- Holds two 17 kg batteries in place on the flat aluminium floor of a robot's hull.
- Datum: middle of the tray's underside; x forward, y left.
- Each battery case is 227 mm long in x and 138 mm wide. They stand side by side, 2.2 mm apart, on a 3 mm rubber mat. Foam pads, 3 mm thick when free, go between cases and tray at front and rear.
- Two hold-down anchors, 20 mm square, stand on the tray at y = ±149.5. Rods from them clamp the batteries from above.
- Gear motors ahead and behind leave 142 mm free each way from the middle.
- Worst push: 38° stairs, 205 N along x, about 19 mm above the underside.
- The batteries are lifted straight up for service.
- 12 a year.

The anchors already stop the batteries sideways: their inner faces are at 139.5 mm and the cases end at 139.1 mm. The tray therefore needs walls only at front and rear, and becomes a simple channel with two bends in 3 mm 5052 sheet, which welds to the hull's floor.

Inside it is 231.4 mm long. That leaves 2.2 mm at each end of the 227 mm cases, so the 3 mm foam pads are squeezed and take up the cases' tolerance.

The walls are 30 mm high, enough to back the pads and low enough to lift the batteries over. The stair load bends a wall with 205 N × 19 mm over a 339 × 3 mm section, about 8 MPa.

The floor is 339 mm wide, so it runs 10 mm past each anchor and leaves room for a weld on three sides. The side toward the battery stays unwelded: the case stands 0.4 mm from it and 3 mm above the floor, where a bead would foul it. At 237.4 mm overall, the tray stays about 24 mm clear of the motors.

The part in FreeCAD (millimetres):

```python
"""Battery tray."""

import FreeCAD as App
import Part
from FreeCAD import Vector

WALL = 3
RAIL = 20
BATTERY = (229, 138, 208)
ROD_Y = 149.5
BATTERY_GAP = 2.2  # foam pads fill it, and take up the tolerance of the cases
TRAY_HALF = BATTERY[0] / 2 - 1 + BATTERY_GAP


def rounded_block(half_width, bottom, radius):
    """A block 30 high along the tray, its two long bottom edges rounded."""
    length = 2 * (ROD_Y + RAIL)
    block = Part.makeBox(2 * half_width, length, 30, Vector(-half_width, -length / 2, bottom))
    edges = [e for e in block.Edges
             if abs(e.CenterOfMass.z - bottom) < 0.01 and abs(e.CenterOfMass.y) < 0.01
             and abs(e.Length - length) < 0.01]
    return block.makeFillet(radius, edges)


half = TRAY_HALF + WALL
inner_radius = 1.5 * WALL
tray = rounded_block(half, 0, inner_radius + WALL).cut(rounded_block(TRAY_HALF, WALL, inner_radius))

result = tray
Part.show(result)
```
